Each container door is locked by an upright rod that turns in front of it and drives a cam at either end. We need 960 rods a year, eight per unit.

Taking the rod's middle as datum:

- Three plain bearings with a bore of 27.2 sit at 0 and ±1,083.5.
- The cams' working planes are at ±1,238. Each cam reaches 86 from its shoulder to that plane, and has a spigot, 20.9 in diameter and 20 long, that enters the rod.
- A handle plate, 6 thick, is welded on 170 or 450 below the middle, depending on the door.

The worst case is a jammed cam: 200 N on a handle, 355 from the axis, all taken by one end. The cams are welded on all round. The rod lives outdoors in rain and road salt, and its bearings must not seize.

With 86 for each cam, the rod is 2 × (1,238 − 86) = 2,304 long. Pipe of 26.9 × 2.6 has a 21.7 bore, which takes the 20.9 spigots, so sawing to length is nearly all the work.

The 27.2 bearings are too tight for it, though. Ordinary pipe may come 0.5 oversize, and 0.07 of zinc all round adds 0.14, which makes 27.5: such a rod jams by 0.3. Each bearing is a moulded saddle under a steel strap, and their designer is asked to open both to 28, which leaves the thickest rod 0.5 of play. The rod keeps its 26.9, and none is made until the bearings are opened.

The jammed cam asks for 200 × 0.355 = 71 N m. The pipe's polar moment is 29,600 mm⁴, which gives 32 MPa of shear, and a twist of about 2.7° from the lower handle to the far end. S235 is enough, and welds easily to cams and handle plate.

Salt calls for hot-dip galvanising inside and out, after welding. But the cams close both ends, and a sealed pipe can burst in the zinc bath. So an 8 mm hole is drilled through one wall 25 from each end, just past the spigot. Its edge sees up to four times the shear, about 130 MPa, which S235 still bears. Both holes face the door, away from the rain.

The part in build123d (millimetres):

```python
"""Lock rod."""

from build123d import *

FRONT = (0, -1, 0)
SIDES = (-1, 1)
CUT = Mode.SUBTRACT
ROD_D = 26.9  # up to 27.5 as galvanised, for bearings of 28
ROD_WALL = 2.6
ROD_END = 1152
ROD_VENT_D, ROD_VENTS = 8, [(0, ROD_D / 2, end * (ROD_END - 25)) for end in SIDES]  # for galvanising


def bosses(d, places, way, length, mode=Mode.ADD):
    with Locations([facing(p, way) for p in places]):
        Cylinder(d / 2, length, align=(Align.CENTER, Align.CENTER, Align.MIN), mode=mode)


def holes(d, places, way, depth):
    bosses(d, places, way, depth, CUT)


def facing(at, way):
    """The place at a point, with its z axis along a way."""
    return Plane(origin=at, z_dir=way).location


with BuildPart() as p:
    Cylinder(ROD_D / 2, 2 * ROD_END)
    Hole(ROD_D / 2 - ROD_WALL)
    holes(ROD_VENT_D, ROD_VENTS, FRONT, ROD_D / 2)

result = p.part
```
